This part carries the winding of a belt-driven 14 V alternator and leads the magnets' flux round it. Sizes are from the shaft axis and mid-length.

- Rotor: 79 mm across, twelve poles of 0.24 mWb each, with 0.5 mm of air round it. Top speed is 4,500 rpm, which gives 450 Hz.
- Winding: three phases of 42 turns, with one coil side per pole and phase. A turn is twelve 0.8 mm enamelled wires, laid in from the bore over 0.18 mm paper.
- The winding should have about 0.14 mH a phase, so that it limits its own current.
- Housings: two 125 mm H7 bores, each taking in 4.5 mm of the length. Their shoulders stand 14 mm either side of mid-length. The 19 mm between them is open to cooling air, dust and spray.
- Clamping bolts pass outside, clear of a 64 mm radius.
- Air reaches 80 °C.
- 20,000 a year.

Flux reverses at 450 Hz, so the core is a stack of 0.5 mm electrical steel sheets, stamped to one outline. The outside is ground to 124.98 mm to slide into both housings.

Three phases on twelve poles need 36 slots. Each takes seven turns, 84 wires or 42 mm² of copper, in about 94 mm². The teeth are parallel and 2.4 mm wide. A third of a pole's flux gives 0.08 mWb / (2.4 x 28 mm) = 1.2 T on average. The 3.3 mm of iron behind the slots carries half a pole's flux at 1.3 T. Grooves 3 mm wide and 1 mm deep run along the outside behind the teeth, where they do not narrow that path.

The slot necks are 1.4 mm wide, to pass single wires and raise the inductance. They stop at radius 42 mm, 2 mm short of the bore. They must be cut through before the tool is made, because that iron keeps the wire out and short-circuits magnet flux.

The part in build123d (millimetres):

```python
"""Stator core."""

from math import cos, radians, sin, tan
from build123d import *

STEP_D, STACK = 125, 28  # its seat in the housings
STATOR_D = STEP_D - 0.02
GROOVE_W, GROOVE_DEPTH = 3, 1
STATOR_BORE, SLOTS, TOOTH_W, SLOT_MOUTH = 80, 36, 2.4, 1.4
SLOT_IN, SLOT_OUT = 44, 59.2
DRAFT = 1.5


def polar(radius, angle):
    return radius * cos(radians(angle)), radius * sin(radians(angle))


def lean(height, angle=DRAFT):
    return height * tan(radians(angle))


SLOT_FLARE = 180 / SLOTS
SLOT_CENTRE = (SLOT_OUT + TOOTH_W / 2) / (1 + sin(radians(SLOT_FLARE)))


def slot(inset=0, start=SLOT_IN):
    """A round-bottomed slot on +x between parallel teeth, less inset at its sides and bottom."""
    back, far = polar(SLOT_OUT - SLOT_CENTRE - inset, 90 + SLOT_FLARE)
    end = SLOT_CENTRE + back
    near = far - lean(end - start, SLOT_FLARE)
    with BuildSketch() as sketch:
        with BuildLine():
            Polyline((end, far), (start, near), (start, -near), (end, -far))
            ThreePointArc((end, -far), (SLOT_OUT - inset, 0), (end, far))
        make_face()
    return sketch.sketch


stock = 0

with BuildPart() as core:
    with BuildSketch():
        Circle(STATOR_D / 2 + stock)
        Circle(STATOR_BORE / 2, mode=Mode.SUBTRACT)
        with PolarLocations(0, SLOTS):
            add(slot(), mode=Mode.SUBTRACT)
        with PolarLocations(SLOT_IN, SLOTS):
            Rectangle(4, SLOT_MOUTH, mode=Mode.SUBTRACT)
        with PolarLocations(STATOR_D / 2, SLOTS, 180 / SLOTS):
            Rectangle(2 * GROOVE_DEPTH, GROOVE_W, mode=Mode.SUBTRACT)
    extrude(amount=STACK / 2, both=True)

result = core.part
```
